- Carries a plastic track sprocket on the drive shaft of a tracked carrier and passes the torque into it.
- Datum: the face of the shaft's 38 mm collar, z = 0. A 38 mm spacer clamps the hub from the other end, at z = 58.
- Shaft: 30 h6, with a parallel key 8 wide and 45 long that stands 3 mm proud.
- Sprocket: 25 thick, bore 64.2, inner face at z = 28.5. Six steel sleeves of 12 mm run through it on an 82 mm circle, for M8 screws put in from the outer side; the key lies midway between two of them.
- Torque: 70 N m for long spells, 160 N m at the peak, both ways.
- The belt's guide lugs sweep everything beyond a radius of 71 mm.
- Wet, mud, grit. 60 a year.

At 160 N m the key presses with 160 / 0.015 = 10.7 kN. Over its 37 mm of straight flank and 3 mm of height that is 96 MPa, so I choose C45, turned from bar, with a broached keyway and zinc plating.

The body is 64 mm across and centres the sprocket's bore. It is 58 mm long, so the collar and spacer clamp it endwise. A 98 mm flange, 10 mm thick, ends at z = 28.5 and backs the sprocket. It reaches 2 mm beyond the 12 mm sleeves, so each sleeve stands on steel with its whole end and the screws don't squeeze the plastic.

The six M8 holes are tapped in the flange itself, which saves nuts inside the belt. Each screw's share of the peak is 160 / (6 × 0.041) = 650 N. The flange stays 22 mm inside the sweep of the guide lugs.

The model, in CadQuery:

```python
"""Drive hub."""

import cadquery as cq

TRACK_X = 282
SPROCKET_T = 25
HUB_D, HUB_FLANGE_D, HUB_FLANGE_T = 64, 98, 10
HUB_CIRCLE, HUB_SCREWS = 82, 6
DRIVE_HUB_X, DRIVE_HUB_L = 241, 58
SHAFT_D = 30
HUB_KEY = (8, 7, 45, 4)  # DIN 6885: width, height, length, depth of its seat

SPROCKET_X = TRACK_X - SPROCKET_T / 2
HUB_KEYWAY_R = SHAFT_D / 2 + HUB_KEY[1] - HUB_KEY[3] + 0.3

width = HUB_KEY[0]
flange = (
    cq.Workplane("XY")
    .workplane(offset=SPROCKET_X - DRIVE_HUB_X)
    .circle(HUB_FLANGE_D / 2)
    .extrude(-HUB_FLANGE_T)
)
keyway = cq.Workplane("XY").box(
    HUB_KEYWAY_R, width, DRIVE_HUB_L, centered=(False, True, False)
)  # DIN 6885 keyway

hub = (
    cq.Workplane("XY")
    .circle(HUB_D / 2)
    .extrude(DRIVE_HUB_L)
    .union(flange)
    .faces(">Z")
    .workplane(origin=(0, 0, 0))
    .hole(SHAFT_D)
    .faces("<Z or >Z")
    .edges()
    .chamfer(0.5)
    .cut(keyway)
    .faces(">Z")
    .workplane(origin=(0, 0, 0))
    .polarArray(HUB_CIRCLE / 2, 30, 360, HUB_SCREWS)
    .hole(8)
)

result = hub
```
